Wanted: the outer contact for each end of a medium-voltage fuse, 60,000 a year. It passes 1 A from a silver-plated spring clip to a copper cap inside it, and closes the fuse against damp and arc pressure.

Distances run from the inner cap's closed face.

- The clip's end stop lies 0.8 mm outside that face. The clip grips a smooth cylinder 20.6 mm across (20.4 to 20.8 accepted), from 3 to 15.9 mm off the stop.
- The inner cap is 19.06 mm across and 13 mm long, with a 1.3 mm corner radius. Its closed face has a flat ring, 13.2 to 16.5 mm across, that can take the assembly force.
- Past the cap runs a ceramic tube, up to 18.3 mm across, which must stay clear.
- Arc pressure pushes the contact off with 284 N; a fitter's pull loads it sideways with up to 250 N, applied to the tube 63 mm from the contact's middle.
- The cap may reach 75 °C.

The clip needs an unbroken cylinder, so a crimp or screw is out and the part has to hold by its fit. I make it a plain copper cup with a 19.0 mm bore, which gives 0.06 mm interference on the cap over 11.7 mm of length. That fit also conducts and seals. I estimate that the loosest one holds 740 N at 75 °C, against 284 N; a test must confirm it.

The wall and floor are both 0.8 mm, which fills the space between cap and clip and suits deep drawing. Turned from bar, about four fifths of the metal would become swarf. The closed edge has a 2 mm radius outside, clear of the clip's grip, and so 1.2 mm inside. That is less than the cap's 1.3 mm, so the floor lands on the flat ring and not on the corner.

The mouth passes the cap's end by 2.1 mm and clears the ceramic. After trimming and tumbling, 5 µm of silver matches the clip.

The model, in build123d:

```python
"""Ferrule. The contact for the clip; pressed on the inner cap until their floors meet. The fit conducts, and seals the two."""

from build123d import *

FERRULE_D, FERRULE_L, FERRULE_T, FERRULE_R = 20.6, 15.9, 0.8, 2


def ferrule_form(length=FERRULE_L):
    """The ferrule's outside, standing on its closed end."""
    with BuildPart() as form:
        with BuildSketch():
            Circle(FERRULE_D / 2)
        extrude(amount=length)
        fillet(form.edges().sort_by(Axis.Z)[0], FERRULE_R)
    return form.part


with BuildPart() as ferrule:
    add(ferrule_form())
    offset(amount=-FERRULE_T, openings=ferrule.faces().sort_by(Axis.Z)[-1])

result = ferrule.part
```
